A small motion sensor on the outside of a knee brace's calf cuff needs protection from knocks, sweat and dripping water, and must not shift on its seat. The seat is flat, 21 × 34 mm with 3 mm corners; from its middle, x forward and y up, two posts 1.2 mm high with 1.8 mm pilot holes stand at (5.5, −4.2) and (5.5, 11.2), the sensor's 16 × 21 × 1.6 mm board rests on them centred at (0, 3.5), and its socket rises 2.9 mm above the board. A 3 mm cable leaves the socket downward at x −2.5, 4.25 mm above the seat, and a foam frame 1.6 mm wide and 1.5 mm thick, round the seat's edge, seals best at 1 mm; the yearly need is 50.

The cover is a shallow box with the seat's outline, printed in PLA with its roof on the bed. Walls and roof are 1.6 mm, the width of the foam frame, and it stands 8 mm off the seat. That leaves 0.7 mm above the sensor's socket.

Two 5 mm pillars come down from the roof onto the board, exactly over the posts. One pair of screws through them holds the cover and clamps the sensor, so the board needs no fixings of its own. Because the pillars land on the board, they also fix the foam's squeeze at 1 mm.

Apart from the screw holes, the only opening is a notch 3.3 mm wide in the lower wall. The cable enters there from below, and any water inside drains out by the same way. The outer edges of the roof are bevelled by 0.5 mm.

The part in FreeCAD (millimetres):

```python
"""Sensor cover. Its two pillars clamp the calf's sensor on the shell's posts, and set the gasket's squeeze. Its one opening faces down: the cable's notch, which also drains it."""

import FreeCAD as App
import Part
from FreeCAD import Vector

PLAY, LEAD_IN = 0.3, 0.5  # the cable's play in its notch, and the bevel round the roof
TAPPING_CLEAR = 2.5
GASKET_GAP = 1
POST_D = 5
IMU = (16, 21, 1.6)
IMU_HOLES = ((5.5, -7.7), (5.5, 7.7))
IMU_SOCKET = (6, 4.3, 2.9)
IMU_SOCKET_X = -2.5
POD_W = 21
POD_L = 34
POD_H = 8
POD_R = 3
POD_WALL = 1.6
POD_POST_H = 1.2
POD_IMU_Y = 3.5
SENSOR_CABLE_D = 3
POD_SCREWS = [(x, POD_IMU_Y + y) for x, y in IMU_HOLES]  # the calf's module has its socket downward
POD_CABLE_Z = POD_POST_H + IMU[2] + IMU_SOCKET[2] / 2


def rounded_box(width, length, height, radius, z):
    box = Part.makeBox(width, length, height, Vector(-width / 2, -length / 2, z))
    return box.makeFillet(radius, [e for e in box.Edges if e.BoundBox.ZLength > height / 2])


board_top = POD_POST_H + IMU[2]
cover = rounded_box(POD_W, POD_L, POD_H - GASKET_GAP, POD_R, GASKET_GAP)
cover = cover.makeChamfer(LEAD_IN, [e for e in cover.Edges if e.CenterOfMass.z > POD_H - 0.01])
cover = cover.cut(rounded_box(POD_W - 2 * POD_WALL, POD_L - 2 * POD_WALL, POD_H - POD_WALL, POD_R - POD_WALL, 0))

notch_r = (SENSOR_CABLE_D + PLAY) / 2
left, right, front = IMU_SOCKET_X - notch_r, IMU_SOCKET_X + notch_r, -POD_L / 2
a = Vector(left, front, POD_CABLE_Z)
b = Vector(left, front, 0)
c = Vector(right, front, 0)
d = Vector(right, front, POD_CABLE_Z)
arc = Part.Arc(d, Vector(IMU_SOCKET_X, front, POD_CABLE_Z + notch_r), a)
notch = Part.Wire([Part.makeLine(a, b), Part.makeLine(b, c), Part.makeLine(c, d), arc.toShape()])
cover = cover.cut(Part.Face(notch).extrude(Vector(0, POD_WALL, 0)))

pillars = [Part.makeCylinder(POST_D / 2, POD_H - board_top, Vector(x, y, board_top)) for x, y in POD_SCREWS]
cover = cover.multiFuse(pillars).removeSplitter()
for x, y in POD_SCREWS:
    cover = cover.cut(Part.makeCylinder(TAPPING_CLEAR / 2, POD_H + 2, Vector(x, y, -1)))

result = cover
Part.show(result)
```
